- Job: anchor the inner end of a drone's arm tube between the two decks of its centre frame.
- Datum: the aircraft's upright centre line at the height of the tube axis; x outward along the tube, y sideways, z up.
- Tube: carbon with a glass ply outside where it is bonded, ground to 80 mm, inner end at x = 187.
- Decks: aluminium, 4 mm thick, inner faces at z = ±50. All their holes lie at y = ±22.
- Top deck: 8 mm spring pins at x = 217 and 261; M5 screws at 195 and 283.
- Bottom deck: 8 mm spring pins at x = 209 and 287; M6 screws at 191.5, 228, 248 and 268. The last three also carry a landing leg's socket.
- The pins reach 10 mm into the part.
- Load: 2,100 N upward on the arm at x = 1,400.
- Room: x from 140 to 319.
- Dew may form inside the frame.
- 400 a year.

The arm's moment about the middle of the block is 2,100 N × 1,159 mm = 2.43 kN·m. Over the 104 mm between the decks' mid-planes that makes 23 kN, a push in one deck and a pull in the other. The four pins in each deck take 5.9 kN apiece, so the arm's moment does not hang on the screws.

I mill the block from 6061. Its section is an 86 mm round with two upright rails, 14 mm wide and 100 high, which put metal exactly where the pins and screws enter. Blends of 6.5 mm join rails and round.

The tube is bonded in over 110 mm. The bore is 80.4 mm, for a bond line of 0.2, and its last 2 mm narrow to 79.4 so that the tube stops there. Glass beads in the epoxy hold the bond line; with the tube's glass ply they keep the carbon off the aluminium, which would corrode against it in the dew. Adhesive goes in through a 3 mm hole on each side. Between the rails the wall is 2.8 mm, since the load leaves through the rails.

The model, in CadQuery:

```python
"""Root block. The root tube is bonded in; four rails and their dowels turn the arm's moment into a push in one deck and a pull in the other."""

import cadquery as cq

BOTH = (-1, 1)
PITCH = {5: 0.8, 6: 1}
CORE = {5: 4.2, 6: 5}
LEAD_IN = 0.5

DECK_T = 4
DECK_GAP = 100
DECK_IN = DECK_GAP / 2
BLOCK_X, BLOCK_D, BLOCK_RAIL_W, BLOCK_SCREW_Y, BLOCK_BLEND = (185, 297), 86, 14, 22, 6.5
BLOCK_TOP_X, BLOCK_FLOOR_X = (195, 283), 191.5
DOWEL_X = {1: (217, 261), -1: (209, 287)}  # in the top and the bottom deck
DOWEL_D, DOWEL_L, DOWEL_CHAMFER, DOWEL_ROOM = 8, 16, 2, 1
DOWEL_DEPTH = DOWEL_L - DECK_T - DOWEL_CHAMFER
TUBE_D = 80
SOCKET_CORE_D = 79.4
BOND_LINE, FEED_HOLE_D = 0.2, 3
SOCKET_D = TUBE_D + 2 * BOND_LINE
ROOT_TUBE_X = 187
LEG_SOCKET_X = 248
LEG_SCREW_PITCH = 20
SCREW_DEPTH = 11.5
FEED_HOLE_DEPTH = 4

LEG_SCREW_X = [n * LEG_SCREW_PITCH for n in (-1, 0, 1)]
BLOCK_SPOTS = [(x, s * BLOCK_SCREW_Y) for x in (BLOCK_FLOOR_X, *(LEG_SOCKET_X + x for x in LEG_SCREW_X)) for s in BOTH]
BLOCK_TOP_SPOTS = [(x, s * BLOCK_SCREW_Y) for x in BLOCK_TOP_X for s in BOTH]
DOWEL_SPOTS = {deck: [(x, s * BLOCK_SCREW_Y) for x in DOWEL_X[deck] for s in BOTH] for deck in BOTH}


def deck_holes(side, spots, d, depth):
    """Holes at these spots, from the top (1) or the bottom (-1) of the block inward."""
    return (
        cq.Workplane("XY", origin=(0, 0, side * DECK_IN))
        .pushPoints(spots)
        .circle(d / 2)
        .extrude(-side * depth)
    )


# The round body and its rails, blended in the inside corners
length = BLOCK_X[1] - BLOCK_X[0]
root = (
    cq.Workplane("YZ", origin=(BLOCK_X[0], 0, 0))
    .circle(BLOCK_D / 2)
    .extrude(length)
)
rails = (
    cq.Workplane("YZ", origin=(BLOCK_X[0], 0, 0))
    .pushPoints([(s * BLOCK_SCREW_Y, 0) for s in BOTH])
    .rect(BLOCK_RAIL_W, DECK_GAP)
    .extrude(length)
)
root = (
    root.union(rails)
    .edges("|X")
    .filter(lambda e: 1 < abs(e.Center().z) < DECK_IN - 1)
    .fillet(BLOCK_BLEND)
)

# The socket, with a lead-in at its mouth
root = root.cut(cq.Workplane("YZ", origin=(BLOCK_X[0], 0, 0)).circle(SOCKET_CORE_D / 2).extrude(length))
root = root.cut(cq.Workplane("YZ", origin=(ROOT_TUBE_X, 0, 0)).circle(SOCKET_D / 2).extrude(BLOCK_X[1] - ROOT_TUBE_X))
root = (
    root.faces(">X")
    .edges("%CIRCLE")
    .filter(lambda e: abs(e.radius() - SOCKET_D / 2) < 0.01)
    .chamfer(LEAD_IN)
)

# Tapped holes with a deeper core, and dowel holes
for side, spots, d in ((-1, BLOCK_SPOTS, 6), (1, BLOCK_TOP_SPOTS, 5)):
    root = (
        root.cut(deck_holes(side, spots, d, SCREW_DEPTH))
        .cut(deck_holes(side, spots, CORE[d], SCREW_DEPTH + 2 * PITCH[d]))
        .cut(deck_holes(side, DOWEL_SPOTS[side], DOWEL_D, DOWEL_DEPTH + DOWEL_ROOM))
    )

# Feed holes for the bond
for s in BOTH:
    feed_hole = (
        cq.Workplane("XZ", origin=(sum(BLOCK_X) / 2, s * BLOCK_D / 2, 0))
        .circle(FEED_HOLE_D / 2)
        .extrude(s * FEED_HOLE_DEPTH)
    )
    root = root.cut(feed_hole)

result = root
```
